- Seals the flat lid of a cable junction box on a robot's elbow against dust and splash.
- Box rim, in mm from the forearm's axis (y, z): corners at (29, −40), (29, 8), (18, 20), (18, 98), (−88, 98), (−88, 12) and (−42, −40), rounded R10; the wall is 5 thick.
- Screws: M4 at (9, 89), (−79, 89), (−79, 15.4), (−37.9, −31) and (4, −31), in bosses 13 across inside the wall.
- Lid: aluminium, 3 thick, with the same outline.
- Leads and couplers behind the lid need the whole opening.
- The lid is lifted for repairs. Oil mist is possible.
- Needed: 400 a year, plus spares.

Two flat machined or cut faces meet here, so a flat gasket is enough and no groove has to be milled. NBR stands oil mist, and the shape is cut from 1 mm sheet.

Under the screws it is set to 0.8 mm, a squeeze of 20%. The frame is 5 mm wide, the same as the wall, so the rubber is backed everywhere and does not hang into the opening.

Round each screw the frame widens to the boss, 13 across. With a 4.5 mm hole this leaves 4.25 mm of rubber, which seals the hole and keeps the gasket from tearing when the lid is lifted. The inner corners beside these pads are rounded R1.5 for the same reason.

The longest gap between screws is 120 mm, and a 3 mm lid is too thin for it. Squeezing solid NBR by 20% takes about 1 N/mm² or more, which is 5 N on each mm of the frame. Over that gap this would bow the lid, taken as a strip 40 mm wide and held at both ends, by 0.4 mm: twice the squeeze of 0.2 mm. With that lid the seal there cannot be relied on. So the lid's designer is asked for a lid 6 mm thick, on M4 × 16 screws, which reach 9.2 mm into the 11 mm threads of the bosses; the same load then bows it by only 0.05 mm. The gasket fits it unchanged. That side is still the one to watch in a splash test.

The model, in CadQuery:

```python
"""Lid gasket, lying flat on z = 0. Its x and y are the box rim's y and z, from the forearm's axis."""

import math
import cadquery as cq

CLEARANCE = {3: 3.4, 4: 4.5, 5: 5.5, 6: 6.6, 8: 9, 10: 11, 12: 13.5}
GASKET = 1
BOX_WALL = 5
BOX_SECTION = [(29, -40), (29, 8), (18, 20), (18, 98), (-88, 98), (-88, 12), (-42, -40)]  # corners of the box rim


def inset(points, by):
    """The corners of an anticlockwise outline, each side moved inward."""
    moved = []
    for a, p, b in zip(points[-1:] + points[:-1], points, points[1:] + points[:1]):
        u, v = (cq.Vector(*p) - cq.Vector(*a)).normalized(), (cq.Vector(*b) - cq.Vector(*p)).normalized()
        shift = cq.Vector(-u.y - v.y, u.x + v.x) * (by / (1 + u.dot(v)))
        moved.append((p[0] + shift.x, p[1] + shift.y))
    return moved


LID_SCREWS = [*inset(BOX_SECTION, 9)[3:], (4, -31)]

frame = (
    cq.Workplane("XY")
    .polyline(BOX_SECTION)
    .close()
    .extrude(GASKET)
    .edges("|Z")
    .fillet(10)
    .faces("|Z")
    .shell(-BOX_WALL)
)
bosses = cq.Workplane("XY").pushPoints(LID_SCREWS).circle(6.5).extrude(GASKET)

result = (
    frame.union(bosses)
    .edges("|Z")
    .filter(lambda e: min(math.dist((e.Center().x, e.Center().y), p) for p in LID_SCREWS) < 7)
    .fillet(1.5)
    .cut(cq.Workplane("XY").pushPoints(LID_SCREWS).circle(CLEARANCE[4] / 2).extrude(GASKET))
)
```
